To stop the piston of an electric cylinder from turning, a strip is fixed inside its 125 mm aluminium barrel and runs in a slot in the steel piston, 16.1 mm wide with its floor 47 mm from the axis. The torque peaks at 106 N m while the piston slides 50 mm, covering 16 to 177 mm from the barrel's front end; the end pieces and a buffer leave room from 11 to 204 mm. The barrel's wall is 4.5 mm thick there and has 6.6 mm holes at 30, 80, 130 and 180 mm, 5.05 mm holes for 5 mm dowels at 55 and 155, and a 9 mm hole for an M6 grease nipple at 105. We need 200 a year, replaceable in service.

Contact lies about 55 mm from the axis, so 106 N m becomes 1.9 kN on one flank. Phosphor bronze slides well on the steel slot and is the piece meant to wear.

The strip is milled from flat bar, 16 mm wide for 0.1 mm of play, and 180 mm long so that the piston never leaves it. At 14 mm high it stays 1.5 mm off the slot's floor. A ball mill gives its back the barrel's radius, so that it seats fully.

Two pressed-in dowels take the side force. With the rod out, the front one gets 84% of it, 1,600 / 19.6 = 82 MPa in shear; the four M6 screws only clamp. Their threads start 4 mm deep: with the thin wall alone the screws would stretch over just 4.5 mm, and now it is 8.5. The nipple feeds a 2 mm cross hole to both flanks at mid-length, where the piston always covers it.

The part in FreeCAD (millimetres):

```python
"""Key strip. Its back has the radius of the bore; z = 0 is the middle of its length."""

import FreeCAD as App
import Part
from FreeCAD import Vector
from math import radians, sqrt, tan

LEAD_IN = 1
PITCH = {3: 0.5, 4: 0.7, 5: 0.8, 6: 1, 8: 1.25, 10: 1.5, 12: 1.75, 16: 2}
TAP_DRILL = {3: 2.5, 4: 3.3, 5: 4.2, 6: 5, 8: 6.8, 10: 8.5, 12: 10.2, 16: 14}
CLEARANCE = {4: 4.5, 5: 5.5, 6: 6.6, 8: 9, 10: 11, 16: 17}
DRILL_POINT = 140
DOWEL_D = 5
BORE = 125
KEY_SCREW, KEY_SCREWS, KEY_PITCH, KEY_FIRST = 6, 4, 50, 30
KEY_W = 16
KEY_H = 14
KEY_L = 180
KEY_RELIEF = 4
KEY_DOWELS, KEY_DOWEL_DEPTH = (-50, 50), 6  # two flush dowels, pressed into the strip, take the piston's torque
KEY_NIPPLE_HOLE, KEY_NIPPLE_SUNK, KEY_WAY, KEY_WAY_DEPTH = 9, 0.5, 2, 10  # a nipple below the barrel's face feeds both flanks
NIPPLE = 6
KEY_Z = KEY_FIRST + KEY_PITCH * (KEY_SCREWS - 1) / 2
KEY_HOLES = [KEY_FIRST + KEY_PITCH * k for k in range(KEY_SCREWS)]
FITTING_TAP = 8

INWARD = Vector(-1, 0, 0)


def point_of(d, angle=DRILL_POINT):
    """Height of a drill's point."""
    return d / 2 / tan(radians(angle / 2))


def drill_depth(size, depth):
    """A blind tapped hole is drilled three pitches deeper than its thread."""
    return depth + 3 * PITCH[size]


def plain_hole(shape, place, d, depth, direction=INWARD):
    return shape.cut(Part.makeCylinder(d / 2, depth, place, direction))


def drilled_hole(shape, place, d, depth):
    drill = Part.makeCylinder(d / 2, depth, place, INWARD)
    point = Part.makeCone(d / 2, 0, point_of(d), place + INWARD * depth, INWARD)
    return shape.cut(drill.fuse(point))


def tapped_hole(shape, place, size, depth):
    shape = drilled_hole(shape, place, TAP_DRILL[size], drill_depth(size, depth))
    return plain_hole(shape, place, size, depth)


edge_x = sqrt((BORE / 2) ** 2 - (KEY_W / 2) ** 2) - BORE / 2
a = Vector(edge_x, -KEY_W / 2, -KEY_L / 2)
b = Vector(edge_x, KEY_W / 2, -KEY_L / 2)
c = Vector(-KEY_H, KEY_W / 2, -KEY_L / 2)
d = Vector(-KEY_H, -KEY_W / 2, -KEY_L / 2)
profile = Part.Wire([
    Part.Arc(a, Vector(0, 0, -KEY_L / 2), b).toShape(),
    Part.LineSegment(b, c).toShape(),
    Part.LineSegment(c, d).toShape(),
    Part.LineSegment(d, a).toShape(),
])
part = Part.Face(profile).extrude(Vector(0, 0, KEY_L))

corners = [
    e for e in part.Edges
    if abs(abs(e.CenterOfMass.y) - KEY_W / 2) < 1e-3 and abs(abs(e.CenterOfMass.z) - KEY_L / 2) < 1e-3
]
part = part.makeChamfer(LEAD_IN, corners)

for z in KEY_HOLES:
    part = plain_hole(part, Vector(1, 0, z - KEY_Z), KEY_SCREW, KEY_H + 2)
    part = drilled_hole(part, Vector(0, 0, z - KEY_Z), CLEARANCE[KEY_SCREW], KEY_RELIEF)
for z in KEY_DOWELS:
    part = drilled_hole(part, Vector(0, 0, z), DOWEL_D, KEY_DOWEL_DEPTH + 1)

# grease way to both flanks, where the piston's slot covers them over the whole stroke
part = plain_hole(part, Vector(0, 0, 0), KEY_NIPPLE_HOLE, KEY_NIPPLE_SUNK)
part = tapped_hole(part, Vector(-KEY_NIPPLE_SUNK, 0, 0), NIPPLE, FITTING_TAP)
part = plain_hole(part, Vector(-KEY_WAY_DEPTH, KEY_W / 2, 0), KEY_WAY, KEY_W, Vector(0, -1, 0))

result = part
Part.show(result)
```
